A folding lever on a tool changer must latch by itself when pushed shut and stay shut until a thumb releases it. The latch slides in a Ø4 bore, 9.2 mm deep, open at the lever's underside; 0.3 mm below that underside is the fixed housing with a Ø4.2 hole, which the latch reaches sideways, over an edge. Travel is 2 mm. A Ø3.6 spring, 4.8 mm long when extended, pushes from behind with 1.7 to 3.6 N, and a 2 mm grooved stud, pressed in crosswise, moves between 2.2 and 4.2 mm above the underside. A hand may pull the shut lever with 100 N. It works dry, among swarf, and 300 are made each year.

Like a door latch, the bolt has a 45° bevel on the side that meets the housing's edge. The bevel is 2 mm high and the edge meets it 1.7 mm above the tip, so the edge lifts the bolt by 1.7 mm and the tip rides over it. The other side stays upright and holds the lever.

Stainless 303 needs no coating that would wear off in the bore. The bolt is turned from 5 mm drawn bar, bevelled and cross reamed on the mill, and passivated.

At Ø3.9 it has 0.1 mm of play in its bore. Its length is what the bore leaves: 9.2 + 2 - 4.8 = 6.4 mm. Dropped, it stands 2 mm out of the lever and 1.7 mm into the housing. A 100 N pull then shears nearly 12 mm², under 10 MPa.

The stud's cross hole is 4.2 mm from the tip, which puts it 2.2 mm above the lever's underside when the bolt is down.

CAD program (build123d, mm):

```python
"""Catch bolt. Bevelled like a door latch, so that it snaps in as the lever folds; the thumb stud lies along X.

The origin is at the tip, 2 mm below the lever's underside when the bolt is down; Z points up into the bore.
"""

from math import cos, radians, sin
from build123d import *

LOOSE = 0.1  # the bolt's play in its bore, on the diameter
FINE_EDGE = 0.2
CATCH_D = 4
CATCH_L = 6.4
CATCH_LIFT = 2
THUMB_D = 2
THUMB_Z = 4.2
UP = (Align.CENTER, Align.CENTER, Align.MIN)
CUT = Mode.SUBTRACT


def polar(r, angle, z=0, aside=0):
    """The point at a radius and an angle, moved aside along the tangent."""
    c, s = cos(radians(angle)), sin(radians(angle))
    return (r * c - aside * s, r * s + aside * c, z)


def radial(r, angle, z):
    """A plane that faces away from the centreline; its Y points up."""
    return Plane(polar(r, angle, z), x_dir=polar(1, angle + 90), z_dir=polar(1, angle))


def rims(builder, *corners):
    """The circular edges at these (diameter, height) corners."""
    circles = builder.edges().filter_by(GeomType.CIRCLE)
    return [e for e in circles for d, z in corners if abs(2 * e.radius - d) + abs(e.arc_center.Z - z) < 1e-4]


d = CATCH_D - LOOSE
with BuildPart() as bolt:
    Cylinder(d / 2, CATCH_L, align=UP)
    chamfer(rims(bolt, (d, 0), (d, CATCH_L)), FINE_EDGE)
    with BuildSketch(Plane.XZ), Locations((-d / 2, 0)):
        RegularPolygon(CATCH_LIFT, 4)
    extrude(amount=CATCH_D, both=True, mode=CUT)
    with Locations(radial(d / 2, 0, THUMB_Z)):
        Hole(THUMB_D / 2)

result = bolt.part
```
